A stone can bend our rover's digging wheel back toward the bin behind it. Design the piece on the bin's wall that catches it; two a year.

Datum: the wheel's axis, on the wall's face. An aluminium ring on the wheel, 296 to 326 mm in radius, normally runs 12.25 mm off the wall. It should touch only after bending back about 4 mm. Then it presses with up to 1,200 N while sliding at 0.5 m/s, for seconds at most, in dry dust.

The 2.5 mm wall has three 4.5 mm holes, 312 mm straight below the axis and 35 mm apart. There it ends 15 mm below the holes and is 130 mm wide at that edge. The back of the wall can be reached. The painted ring should not be scored.

Metal on metal would score the ring, so the pad is acetal, which slides dry. I cut it by laser from 8 mm plate, then drill and tap it. That thickness leaves 12.25 − 8 = 4.25 mm of free running.

It is a slot shape, 120 × 26 mm. The width lies within the ring's 30 mm band at the middle. It stays on the wall, with 2 mm to the lower edge. About 2,900 mm² of it faces the ring and carries 1,200 N at 0.4 MPa. At 0.5 m/s that would overheat dry acetal in steady running, but it serves for seconds.

Three M4 threads take screws from behind the wall, so there are no heads on the running face. M4 × 10 screws enter 7.5 mm, so the pad is changed before it has worn by 0.5 mm.

The part in build123d (millimetres):

```python
"""Thrust pad. When a stone bends the wheel back by about 4, the wheel's ring lands here, and the bin takes the rest of the rover's push.

The origin is at the middle hole, 312 below the wheel's axis; z = 0 lies on the wall, z points to the ring and y up.
"""

from build123d import *

THRUST_PAD = (120, 26, 8)
THRUST_PAD_SCREWS = [(-35, 0), (0, 0), (35, 0)]


def pierce(d, points):
    """Round holes in the open sketch."""
    with Locations(*points):
        Circle(d / 2, mode=Mode.SUBTRACT)


with BuildPart() as pad:
    with BuildSketch():
        SlotOverall(*THRUST_PAD[:2])
        pierce(4, THRUST_PAD_SCREWS)
    extrude(amount=THRUST_PAD[2])

result = pad.part
```
